The two shells of a grapple are tied together by a link, so that they close in step. This part is the body of that link, between its two eyes.

Datum: the line between the eyes' axes, which are parallel and 576 mm apart.

- Each eye is a round steel boss, 108 mm across, welded to this part. One is 204 mm long, the other 122 mm, both centred on the part.
- Pull: 300 kN at every closing, 630 kN when one shell is blocked.
- Near the longer boss it swings past two screw heads above it, and clears them by 16 mm.
- Two ribs, 20 mm thick and 260 mm long, are welded along its flat sides, from 100 mm beyond the shorter boss's axis.
- Outdoors, with shocks. 150 a year.

630 kN has to pass through this part. A single 50 mm plate of S355 carries it, and passes 16 mm below the screw heads. At its neck, 102 mm from the longer boss's axis, it is 65.6 mm high: 630,000 / (65.6 x 50) = 192 MPa when a shell is blocked, and 91 MPa at each normal closing.

Welds stand repeated load less well than plain plate, so the ends are larger. Each is 96 mm high and wraps the boss in a saddle. The saddle is bevelled by 23 mm from both faces to a 4 mm root. Once one face is welded, the root is gouged out from the other before that is filled, so that the weld goes right through the thickness and leaves no hidden gap to crack from.

The ribs' welds end in the shank, and need that height too. As plain plate, a shank of 56 mm would do, at 107 MPa per closing. But Eurocode 3 puts a plate with so long a rib welded along it in fatigue class 56, which would give 2,000,000 x (56 / 107)^3 = 290,000 closings, or 4,800 hours at one a minute. That is too few for a grapple. So the shank is 96 mm high from the shorter boss to 400 mm from that boss's axis, 40 mm past the ribs' far ends. This gives 300,000 / (96 x 50) = 62.5 MPa at their welds, and 2,000,000 x (56 / 62.5)^3 = 1.44 million closings, or 24,000 hours. As the shells close, its lower edge clears the frame below by nearly 8 mm.

From there it tapers to the neck, which is blended with R100. No rib ends there, and with the shells open a pressure hose hangs across the part, some 10 mm above it; at 96 mm the steel would come within 3 mm of the hose and chafe it.

The outline is plasma-cut, which suits this thickness. The saddles are milled, because the bosses need an even gap of 0.15 mm for welding.

The model, in CadQuery:

```python
"""Link web. One plate carries the pull from boss to boss: each saddle is bevelled from both faces, to be welded right through.
X runs from the shorter boss's axis to the longer's, and Z from one flat side to the other."""

import math
import cadquery as cq

PIN_X, PIN_Z = 310, 630
LEVER_R, LEVER_ANGLE = 168, 144  # place of the longer boss's pin, from the pivot of its shell
LOWER_PIN = (28, -165)
SEAM = 0.15
LINK_BOSS_D, LINK_WEB_T, LINK_WEB_H, LINK_ROOT = 108, 50, 56, 4  # the root is the land between the bevels of a saddle
LINK_END_H, LINK_FLAT, LINK_TAPER, LINK_BLEND = 96, 45, 95, 100  # each end of the web is nearly as high as its boss; the longer boss's tapers into a neck, LINK_WEB_H high before it is blended
LINK_FULL = 400  # from the shorter boss to here the web keeps its end's height, because the ribs' welds end in it


def polar(r, angle, at=(0, 0)):
    return (at[0] + r * math.cos(math.radians(angle)), at[1] + r * math.sin(math.radians(angle)))


UPPER_PIN = polar(LEVER_R, LEVER_ANGLE)
UPPER_XZ = (PIN_X + UPPER_PIN[0], PIN_Z + UPPER_PIN[1])
LOWER_XZ = (-PIN_X - LOWER_PIN[0], PIN_Z + LOWER_PIN[1])
LINK_L = math.dist(LOWER_XZ, UPPER_XZ)


def half_section(*points):
    """The (diameter, height) outline of a round piece, to be revolved about Z."""
    return cq.Workplane("YZ").polyline([(d / 2, z) for d, z in points]).close()


LINK_EYES = [(LINK_L, 0), (0, 0)]
LINK_SEAT_D, LINK_BEVEL = LINK_BOSS_D + 2 * SEAM, (LINK_WEB_T - LINK_ROOT) / 2

# The shank keeps its full height past the ribs, narrows to a neck near the longer boss, and ends in a saddle for each boss.
end = [(0, LINK_END_H / 2), (LINK_FLAT, LINK_END_H / 2), (LINK_TAPER, LINK_WEB_H / 2)]
side = [(0, LINK_END_H / 2), (LINK_FULL, LINK_END_H / 2)] + [(LINK_L - x, y) for x, y in reversed(end)]
neck = cq.selectors.BoxSelector(
    (LINK_L - LINK_TAPER - 1, -LINK_WEB_H / 2 - 1, -1),
    (LINK_L - LINK_TAPER + 1, LINK_WEB_H / 2 + 1, LINK_WEB_T + 1),
)
web = (
    cq.Workplane("XY")
    .polyline([(x, -y) for x, y in side] + side[::-1])
    .close()
    .extrude(LINK_WEB_T)
    .edges("|Z")
    .edges(neck)
    .fillet(LINK_BLEND)
)

mouth = LINK_SEAT_D + 2 * LINK_BEVEL
saddle = half_section(
    (0, 0),
    (mouth, 0),
    (LINK_SEAT_D, LINK_BEVEL),
    (LINK_SEAT_D, LINK_BEVEL + LINK_ROOT),
    (mouth, LINK_WEB_T),
    (0, LINK_WEB_T),
).revolve(360, (0, 0, 0), (0, 1, 0))
for x, y in LINK_EYES:
    web = web.cut(saddle.translate((x, y, 0)))

result = web
```
